A carbon propeller is held on a drone's motor by four M3 screws from above. Carbon laminate crushes under small screw heads, and this part protects it.

Interfaces, from the shaft's axis and the hub's top face:
- Propeller hub, 35 mm across, with a 10 mm bore and 3.2 mm screw holes.
- Shaft pilot, 9.96 mm across, standing 2 mm above the hub.
- Four M3 screws on a 23 mm circle, heads 5.7 mm across, each tightened to 1 N m, or about 1.7 kN.
- The propeller's lift of up to 92 N pulls up against the screws.

It spins at 3300 rpm in rain, and comes off whenever a propeller is changed. Yearly need: 720.

Four bare heads would press on the laminate with 1700 N / 17.5 mm² = 97 MPa each. One common ring spreads the same 6.8 kN over about 640 mm², or some 11 MPa on average, and unlike four loose washers it can't be dropped one by one in a field.

It is laser-cut from 2 mm 6061, which brings its top level with the shaft's pilot. The 10.2 mm bore fits round that pilot, so the ring sits at most 0.12 mm off centre. At 3.4 g that is 0.4 g mm of imbalance, which pulls with only 0.05 N at 3300 rpm. The outside is 31 mm: 1.15 mm beyond the screw heads, and inside the hub's edge. The screw holes are 3.4 mm.

Tumbling takes off the burrs that would cut into the carbon, and anodising keeps rain from corroding aluminium against it.

The model, in FreeCAD:

```python
"""Propeller washer."""

import math

import FreeCAD as App
import Part
from FreeCAD import Vector

CLEAR = {3: 3.4, 4: 4.5, 5: 5.3, 6: 6.4}  # clearance holes


def polar(radius, count, start=0):
    return [(radius * math.cos(math.radians(start + 360 * k / count)), radius * math.sin(math.radians(start + 360 * k / count))) for k in range(count)]


PROP_BORE = 10
PROP_HOLES = polar(11.5, 4, 45)
WASHER_D, WASHER_T = 31, 2

washer = Part.makeCylinder(WASHER_D / 2, WASHER_T)
washer = washer.cut(Part.makeCylinder((PROP_BORE + 0.2) / 2, WASHER_T))
for x, y in PROP_HOLES:
    washer = washer.cut(Part.makeCylinder(CLEAR[3] / 2, WASHER_T, Vector(x, y, 0)))

result = washer
Part.show(result)
```
